This sheet is stacked 55 mm deep to make the core of a six-pole servo rotor that turns at 6,300 rpm and gives up to 5 N m. It sits on a 15.03 mm shaft with one straight 4 mm key, whose top is 9.0 mm from the axis. The core carries two rows of six magnets, each 15.8 wide and flat underneath, with that flat face 14.5 from the axis and a 17.5 mm outer radius. To cancel cogging against an 18-slot stator, the rear row must lie 10° round from the front one. The field in the core is nearly steady, and 220,000 sheets are used a year.

The field hardly changes, so 0.5 mm M400-50A does, with fewer sheets than a thinner grade. At this volume the sheet is pierced and blanked in a progressive die, and the bore is reamed to 15 mm in a clamped stack for a 0.03 press fit.

The 10° step could take two kinds of sheet. Instead the key notch lies 5° off the middle of a pole. Turned over, the same sheet has its poles 5° to the other side, so one die makes both halves and the key stays straight.

Six flats at 14.5 mm from the axis seat the magnets. Each pocket is 15.9 wide, which leaves 0.1 for glue. Between the pockets stand small ribs up to 34.4 mm diameter, about 0.7 wide at the root. They place the magnets round the core and stay below their outer faces. The notch is 4.1 wide and clears the key's top by 0.3.

The model, in CadQuery:

```python
"""Rotor lamination. Six pockets for the magnets. The key's notch lies off a pole, so that turning it over steps the poles."""

import cadquery as cq

ROTOR_LEAF_T = 0.5
SLOTS = 18
SLOT_PITCH = 360 / SLOTS
PUNCH_R = 0.3
POLES = 6
CORE_D = 34.4
CORE_FLAT = 14.5
CORE_BORE = 15
MAGNET_W = 15.8
MAGNET_T = 3
MAGNET_PLAY = 0.1
STEP_SKEW = SLOT_PITCH / 2  # between the two rows of magnets, against cogging
CORE_NOTCH_W = 4.1
CORE_NOTCH_TO = 9.3

pockets = (
    cq.Workplane("XY")
    .polarArray(CORE_FLAT + MAGNET_T, 90 + STEP_SKEW / 2, 360, POLES)
    .rect(2 * MAGNET_T, MAGNET_W + MAGNET_PLAY)
    .extrude(ROTOR_LEAF_T)
)

notch = (
    cq.Workplane("XY")
    .box(CORE_NOTCH_W, CORE_NOTCH_TO, ROTOR_LEAF_T, centered=(True, False, False))
    .edges("|Z")
    .fillet(PUNCH_R)
)

lamination = (
    cq.Workplane("XY")
    .circle(CORE_D / 2)
    .circle(CORE_BORE / 2)
    .extrude(ROTOR_LEAF_T)
    .cut(pockets)
    .cut(notch)
)

result = lamination
```
